- Floor of the network module on a drone, under an eight-sided rain cover, 216 mm from centre to corner, first corner on +x. Millimetres from the centre.
- Stands on four M4 posts, radius 99, at 20, 140, 200 and 320 degrees, 40 above the deck.
- M4 pillars for the cover: (±88, ±80).
- Units on M3 screws: computer 104 x 80 at (0, -72), screws ±46, ±34; modem 50 x 74 at (-128, 0), y ±31; radio 50 x 80 at (128, 0), y ±34; converter 74 x 44 at (0, 100), x ±31.
- Outside the cover: compass, 35 across, at (191, -146), M3 at x ±9, lead through its centre; antenna jack, 6.5 hole, at (-169, -152).
- Lead grommet, 16 hole, panel 1.2 to 1.5, at (7.8, 44.3).
- The units give off about 30 W; the cover has no vents. Every gram costs flight time.
- 100 a year.

Air can only come from below, so the floor has to be as much grille as plate. Eight groups of seven slots, 44 x 11 mm, lie under the cover's sides, where rain from above can't reach them. A flat 7075-T6 sheet of 1.21 mm, cut by laser, takes any number of openings at little cost and suits the grommet.

The outline follows the cover with 1 mm to spare. Two rounded tongues, 36 and 22 mm wide, carry the compass and the antenna outside it. 

Each unit's own case bridges a window 24 mm smaller than itself, which saves mass and leaves a 12 mm border for its screws. One more window, 120 x 44 mm, opens the middle. The sheet is black anodised.

CAD program (CadQuery, mm):

```python
"""Module base."""

import math
import cadquery as cq

SKIN = 1.21
CLEAR = {2.5: 2.9, 3: 3.4, 4: 4.5, 5: 5.5}
INNER_R = 99
INNER_ANGLES = (30, 150, 210, 330)
MODULE_YAW = 10
CANOPY_R = 216
MODULE_PILLARS = [(x, y) for x in (-88, 88) for y in (-80, 80)]
UNITS = {"Computer": ((0, -72), (104, 80, 14), (92, 68)), "Modem": ((-128, 0), (50, 74, 14), (0, 62)), "Software radio": ((128, 0), (50, 80, 16), (0, 68)), "Converter": ((0, 100), (74, 44, 20), (62, 0))}
COMPASS_AT, STUB_AT = (191, -146), (-169, -152)
PORT_D = 16
DECK_PORT = (0, 45)


def sin(angle):
    return math.sin(math.radians(angle))


def cos(angle):
    return math.cos(math.radians(angle))


def polar(r, angle):
    return r * cos(angle), r * sin(angle)


def swung(point, angle):
    return point[0] * cos(angle) - point[1] * sin(angle), point[0] * sin(angle) + point[1] * cos(angle)


def corners(x, y):
    return sorted({(i * x, j * y) for i in (-1, 1) for j in (-1, 1)})


def about(centre, spots):
    return [(centre[0] + x, centre[1] + y) for x, y in spots]


INNER_PILLARS = [polar(INNER_R, a) for a in INNER_ANGLES]


def window(at, width, height, radius):
    """A cutter for a rectangular opening with rounded corners."""
    return cq.Workplane("XY").center(*at).rect(width, height).extrude(SKIN).edges("|Z").fillet(radius)


def unit_screws(name):
    at, _, pitch = UNITS[name]
    return about(at, corners(pitch[0] / 2, pitch[1] / 2))


MODULE_POSTS, MODULE_PORT = [swung(p, -MODULE_YAW) for p in INNER_PILLARS], swung(DECK_PORT, -MODULE_YAW)


def make_module_base():
    piece = cq.Workplane("XY").polygon(8, 2 * (CANOPY_R + 1)).extrude(SKIN).edges("|Z").fillet(3)
    for at, width in ((COMPASS_AT, 36), (STUB_AT, 22)):
        angle = math.degrees(math.atan2(at[1], at[0]))
        middle = polar(math.hypot(*at) - 25, angle)
        piece = piece.union(cq.Workplane("XY").center(*middle).slot2D(50 + width, width, angle).extrude(SKIN))

    screws = [s for name in UNITS for s in unit_screws(name)] + about(COMPASS_AT, [(-9, 0), (9, 0)])
    piece = (
        piece
        .pushPoints(MODULE_POSTS + MODULE_PILLARS).circle(CLEAR[4] / 2).cutThruAll()
        .pushPoints(screws).circle(CLEAR[3] / 2).cutThruAll()
        .pushPoints([STUB_AT, COMPASS_AT]).circle(6.5 / 2).cutThruAll()
        .pushPoints([MODULE_PORT]).circle(PORT_D / 2).cutThruAll()
        .cut(window((0, 0), 120, 44, 12))
    )
    for at, size, _ in UNITS.values():  # each unit covers a window
        piece = piece.cut(window(at, size[0] - 24, size[1] - 24, 6))

    vents = cq.Workplane("XY").center(170, 0).rarray(1, 15, 1, 7).slot2D(44, 11).extrude(SKIN)
    for k in range(8):  # cooling air comes and goes underneath, out of the rain
        piece = piece.cut(vents.rotate((0, 0, 0), (0, 0, 1), 22.5 + 45 * k))
    return piece


result = make_module_base()
```
